The landing gear of a cargo drone comes off by hand at four round posts. This is the lower half of a post. It stays on the gear's beam and plugs into a socket under the fuselage.

Heights are from the joint between the halves.
- Socket: 44 mm outside, bore 28 mm, floor 28 mm up. Its flat rim starts at 30 mm diameter.
- An M6 thumb screw passes freely through the socket's wall, 15 mm up, and has to lock the halves.
- Beam: its top is 15 mm below the joint. An M8 screw comes up through it and stands 16 mm proud. Two 4 mm dowels, 12 mm either side of the axis on a line parallel to the thumb screw, stand 5 mm proud.
- All four posts enter together, so small errors of spacing must not jam them.
- Landing load: 590 N downward from the fuselage.
- Grit and rain. 1,200 a year.

Four posts that enter together need play, and a lock that removes it afterwards. The spigot is 27.5 mm in the 28 mm bore, so it can sit 0.25 mm off to any side. The thumb screw threads into the spigot and draws it against the socket's wall.

The landing load goes through a shoulder, not through the tip. The spigot is 26 mm long and ends 2 mm below the socket's floor. The rim lands on a ring from 30 to 40 mm across, where 590 N is about 1 MPa. The tip tapers to find the bore.

Below the joint the body is 43 mm across and 15 mm tall. The M8 thread rises 19 mm from the foot, and its drill stops 5.5 mm short of the M6 cross hole. Two reamed holes, 6 mm deep, take the dowels, so the post can't turn on its single screw.

It is a round part, turned from 6061 bar. Threads and dowel holes are made in one jig, then it is anodised.

CAD program (OpenSCAD, mm):

```openscad
// Post pin. Its play takes up the four posts' errors of pitch; the thumb screw draws it against the socket's wall.
// Z is the height above the ground; the joint between the halves lies at Z = 407.

$fn = 96;

BAR_TIP = 449;
POST_D = 44;
POST_PIN_D = 28;
POST_SEAM = 407;
POST_SCREW_Z = 422;
POST_THREAD = 19;
POST_PLAY = 0.25;
DOWEL_Y = 12;
DOWEL_HOLE = 4.02;
DOWEL_L = 10;
BEAM_Z = [342, 392];
PITCH = 1.25;  // M8
CORE = 6.8;
eps = 0.01;

SOCKET_FLOOR = BAR_TIP - 14;
POST_PIN_R = POST_PIN_D / 2 - POST_PLAY;
POST_PIN = [
    [0, BEAM_Z[1]],
    [POST_D / 2 - 1, BEAM_Z[1]],
    [POST_D / 2 - 0.5, BEAM_Z[1] + 0.5],
    [POST_D / 2 - 0.5, POST_SEAM - 2],
    [POST_D / 2 - 2, POST_SEAM],
    [POST_PIN_R, POST_SEAM],
    [POST_PIN_R, SOCKET_FLOOR - 4],
    [POST_PIN_R - 1.5, SOCKET_FLOOR - 2],
    [0, SOCKET_FLOOR - 2]
];

// A hole from the origin up into the work.
module drill(d, depth) {
    translate([0, 0, -eps]) cylinder(d = d, h = depth + eps);
}

// The thread for a screw of that length, and the tap drill's run-out.
module tap(d, length) {
    drill(d, length + 2 * PITCH);
    drill(CORE, length + 4 * PITCH);
}

// Two dowels place and clock each half of a post
module dowel_holes() {
    for (s = [-1, 1])
        translate([0, s * DOWEL_Y, 0]) drill(DOWEL_HOLE, DOWEL_L / 2 + 1);
}

difference() {
    rotate_extrude() polygon(POST_PIN);
    translate([0, 0, BEAM_Z[1]]) {
        tap(8, POST_THREAD - 2 * PITCH);
        dowel_holes();
    }
    // thumb screw
    translate([0, -POST_D / 2, POST_SCREW_Z]) rotate([-90, 0, 0]) drill(6, POST_D);
}
```
